A drone's 7.1 kg lift-out battery needs a closed case, made of two halves that should be the same part: 400 a year. Its datum is the battery's middle, x across and z up.

Inside go cells 156 mm wide and 82 mm deep in all, with foam and electronics that take up 238 × 266 mm. The case slides down between two guides, 252 mm apart, whose grooves are 6.6 mm wide and 267.6 mm across their floors. It comes to rest on rubber pads at x ±141, z 76, in pockets that open out of the grooves, 12 mm wide and 293.6 mm across their outer walls, and latches close over it at z 108. One flat side takes a plug and the other a charge gauge, each through a 60 × 24 mm window at z 96. In the top seam sit a 16 mm switch and, at x ±88, a handle's necks, 12 × 8 mm; in the bottom seam an 8 mm vent. It is dropped, rained on, and must not feed a fire.

Splitting the case down the middle of its depth lets one mould make both halves, which is what pays for the tool at 400 a year. PC-ABS V0 is tough when dropped and puts itself out.

The shell is 244 × 272 mm and 44 mm deep, with a 2.5 mm wall and 1° of draft. That leaves 83 mm for the 82 mm cells. Four shallow panels, sunk into its flat side from outside, thin the wall there to 1.7 mm. Each rim carries a 3 mm flange; two together form a 6 mm tongue, which has 0.6 mm of play in the groove and 0.8 mm at its floor. Its lower end is pointed both ways, to find the guide. Above, it widens into a lug 32 mm high that lands on the pad and lies under the latch.

Switch, vent and handle sit half in each rim. Both shells have the window, one for the plug and one for the gauge. Of the four screw wells, two have clearance holes and two have pilot holes, so a half turned round always meets its match. The rims are flat and do not seal by themselves: before the halves are screwed together, sealant goes on the rims, on the ends of the wells and round whatever sits in the seam or a window. Left dry, the seam lets rain in to the cells.

The part in build123d (millimetres):

```python
"""Battery shell. Half a case, its rim on z = 0 and its top toward +y. The two rims form a tongue on each side, pointed both ways below, with a deep lug above."""

import math
from collections import namedtuple
from build123d import *

Y = Vector(0, 1, 0)
Z = Vector(0, 0, 1)
SIDES = (1, -1)  # toward +x, toward -x
PITCH = {3: 0.5, 4: 0.7, 5: 0.8, 6: 1.0}  # ISO metric coarse
CLEAR = {3: 3.4, 4: 4.5, 5: 5.5, 6: 6.6}  # ISO 273 medium
LEAD_IN = 0.3
RIVET_NUT_HEAD = 0.5
Bore = namedtuple("Bore", "at along d depth kind", defaults=["drill"])


def corners(a, b):
    return [(i * a, j * b) for i in SIDES for j in SIDES]


BUSH_HOLE = 8
BATTERY_AT, BATTERY, CASE_WALL, CASE_DRAFT = (0, 167, 360), (244, 88, 272), 2.5, 1
TONGUE, TONGUE_T, CASE_SCREWS, CASE_WINDOW = 11, 3, corners(108, 122), (60, 24, 96)
HANDLE_X = 88
HANDLE_T = 8
SWITCH_D = 16
GUIDE_Z = (330, 466)
LUG_REST = 436
LUG_L = 12
LATCH_RISE = 2.3


def outline(points):
    """A face through (x, y) corners; a third number rounds that corner."""
    edges, last, first = [], None, None
    for k, p in enumerate(points):
        here, before, after = Vector(p[:2]), Vector(points[k - 1][:2]), Vector(points[(k + 1) % len(points)][:2])
        start = end = here
        if len(p) > 2 and p[2]:
            a, b = (before - here).normalized(), (after - here).normalized()
            half = math.acos(a.dot(b)) / 2
            start, end = here + a * p[2] / math.tan(half), here + b * p[2] / math.tan(half)
            edges.append(Edge.make_three_point_arc(start, here + (a + b).normalized() * p[2] * (1 / math.sin(half) - 1), end))
        if last is not None and (start - last).length > 1e-6:
            edges.append(Edge.make_line(last, start))
        first, last = start if first is None else first, end
    if (first - last).length > 1e-6:
        edges.append(Edge.make_line(last, first))
    face = Face(Wire(edges))
    return face if face.normal_at().Z > 0 else -face


def both_sides(half):
    """The +x half of a symmetric outline, followed by its mirror image."""
    return [*half, *((-p[0], *p[1:]) for p in reversed(half))]


def rod(at, along, d, length):
    return Solid.make_cylinder(d / 2, length, Plane(at, z_dir=along))


def block(x, y, z):
    return Solid.make_box(x[1] - x[0], y[1] - y[0], z[1] - z[0], Plane((x[0], y[0], z[0])))


def drill(bores):
    """Cuts the holes into the part that is being built."""
    for at, along, d, depth, kind in bores:
        at, along = Vector(at), Vector(along).normalized()
        add(rod(at, along, d, depth), mode=Mode.SUBTRACT)
        if kind == "sunk":
            add(Solid.make_cone(d / 2 + RIVET_NUT_HEAD, d / 2, RIVET_NUT_HEAD, Plane(at, z_dir=along)), mode=Mode.SUBTRACT)
        if kind == "ream":
            add(Solid.make_cone(d / 2 + LEAD_IN, d / 2, LEAD_IN, Plane(at, z_dir=along)), mode=Mode.SUBTRACT)
        if kind == "seat":
            add(Solid.make_cone(d / 2, 0, 0.3 * d, Plane(at + along * depth, z_dir=along)), mode=Mode.SUBTRACT)
        if kind == "blind":
            core, deep = d - PITCH[d], depth + 3 * PITCH[d]
            add([rod(at, along, core, deep), Solid.make_cone(core / 2, 0, 0.3 * core, Plane(at + along * deep, z_dir=along))], mode=Mode.SUBTRACT)


CASE_DEPTH = BATTERY[1] / 2
WELL_D, WELL_FLOOR = 7.5, 3


def case_body(inset=0):
    with BuildPart() as body:
        with BuildSketch():
            RectangleRounded(BATTERY[0] - 2 * inset, BATTERY[2] - 2 * inset, 6 - inset)
        extrude(amount=CASE_DEPTH - inset, taper=CASE_DRAFT)
    return body.part


def rim_notches():
    """For the handle's feet, the switch and the relief vent."""
    top = BATTERY[2] / 2
    feet = [block((s * HANDLE_X - 6.2, s * HANDLE_X + 6.2), (top - 4, top + 1), (0, HANDLE_T / 2 + 0.1)) for s in SIDES]
    return [*feet, rod((0, top - 4, 0), Y, SWITCH_D + 0.3, 5), rod((0, 4 - top, 0), -Y, BUSH_HOLE, 5)]


w, h = BATTERY[0] / 2, BATTERY[2] / 2
rest, top, tip = LUG_REST - BATTERY_AT[2], GUIDE_Z[1] + LATCH_RISE - 0.3 - BATTERY_AT[2], 30 - h
with BuildPart() as shell:
    with BuildSketch():
        add(outline(both_sides([(w - 1, tip), (w + TONGUE, tip + 20, 2), (w + TONGUE, rest, 2), (w + TONGUE + LUG_L, rest, 1), (w + TONGUE + LUG_L, top, 2), (w - 1, top)])))
    extrude(amount=TONGUE_T)
    with BuildSketch(Plane.YZ):
        add(outline([(tip, 1), (tip + 30, TONGUE_T), (tip, TONGUE_T)]))
    extrude(amount=w + TONGUE, both=True, mode=Mode.SUBTRACT)
    add(case_body())
    with BuildSketch(Plane.XY.offset(CASE_DEPTH)):
        with Locations([(x, -22) for x in (-60, -20, 20, 60)]):
            RectangleRounded(24, 170, 5)
    extrude(amount=-0.8, mode=Mode.SUBTRACT)
    add(case_body(CASE_WALL), mode=Mode.SUBTRACT)
    for x, y in CASE_SCREWS:
        floor = WELL_FLOOR if x > 0 else 10
        add(Solid.make_cone(WELL_D / 2 + 1.6, WELL_D / 2 + 2.4, CASE_DEPTH - 1, Plane((x, y, 0))))
        add(Solid.make_cone(WELL_D / 2 - 0.4, WELL_D / 2 + 0.4, CASE_DEPTH - floor, Plane((x, y, floor))), mode=Mode.SUBTRACT)
        drill([Bore((x, y, 0), Z, CLEAR[3] if x > 0 else 2.3, floor)])
    add(block((-CASE_WINDOW[0] / 2, CASE_WINDOW[0] / 2), (CASE_WINDOW[2] - CASE_WINDOW[1] / 2, CASE_WINDOW[2] + CASE_WINDOW[1] / 2), (30, 50)), mode=Mode.SUBTRACT)
    add(rim_notches(), mode=Mode.SUBTRACT)

result = shell.part
```
